- **Task:** the post that a hood's service door closes against. It holds two magnetic catches and a door switch, and the fixed panel to its left is screwed to it.
- **Datum:** the doors' front plane, the dividing line between panel and door, and the machinery floor.
- **Height available:** 414.8 mm from floor to roof.
- **Behind:** a partition 55 mm from the front plane, which supports the post.
- **Door:** skin 1.2 mm thick, of magnetic stainless 430. Its edge flange starts 5 mm right of the line and is 20 mm deep.
- **Catches and switch:** each snaps into a 16 mm hole and reaches 21.8 mm forward to the door's skin. Heads are up to 20 mm across; each catch pulls 10 N.
- **Fixed panel:** its flange lies left of the line. No. 8 screws enter from the right, 40 mm back, at heights 236 and 386 mm.
- **Filter pack:** slides out from 45 mm right of the line.
- Greasy kitchen air; 300 a year.

The catches set the depth: 21.8 mm of reach plus the 1.2 mm door skin puts the post's face 23 mm behind the front plane. That also clears the door's 20 mm flange by 3 mm.

An angle is enough. Its side leg runs 32 mm back to the partition, and its face is 38 mm wide, which stops 7 mm short of the filter pack. The right side stays open, so a screwdriver can reach the panel's two screws, which pass through 5.5 mm holes in the side leg.

Three 16 mm holes stand 20 mm from the corner. The switch is at mid-height and the catches are 130 mm above and below it, so they hold the door at two well-spaced points. Their heads clear the door's flange by about 4 mm.

It is 1.2 mm stainless 304, laser cut, folded once and passivated after welding.

CAD program (CadQuery, mm):

```python
"""Jamb. Carries the service door's catches and switch

The origin lies on the dividing line, at the front of the post's face and at its mid-height; x points right, y back and z up.
DECK, ROOF and the heights in VENT_SCREWS are measured from the kitchen floor"""

import cadquery as cq

T = 1.2
WIDE = 5.5
ROOF = 2580
UNDER_ROOF = ROOF - T
DECK = 2164
FRAME_Y = 55
JAMB_Y = 23

JAMB_Z = (DECK + UNDER_ROOF) / 2
VENT_SCREWS = [(40, z) for z in (2400, 2550)]
JAMB_HOLES = [(20, z) for z in (-130, 130, 0)]

height = UNDER_ROOF - DECK
depth = FRAME_Y - JAMB_Y

jamb = (
    cq.Workplane("XY")
    .workplane(offset=-height / 2)
    .polyline([(0, depth), (0, 0), (38, 0), (38, T), (T, T), (T, depth)])
    .close()
    .extrude(height)
)
jamb = jamb.edges("|Z").edges(cq.selectors.NearestToPointSelector((T, T, 0))).fillet(T)
jamb = jamb.edges("|Z").edges(cq.selectors.NearestToPointSelector((0, 0, 0))).fillet(2 * T)

jamb = jamb.cut(cq.Workplane("XZ").pushPoints(JAMB_HOLES).circle(16 / 2).extrude(-3))
jamb = jamb.cut(
    cq.Workplane("YZ")
    .pushPoints([(y - JAMB_Y, z - JAMB_Z) for y, z in VENT_SCREWS])
    .circle(WIDE / 2)
    .extrude(3)
)

result = jamb
```
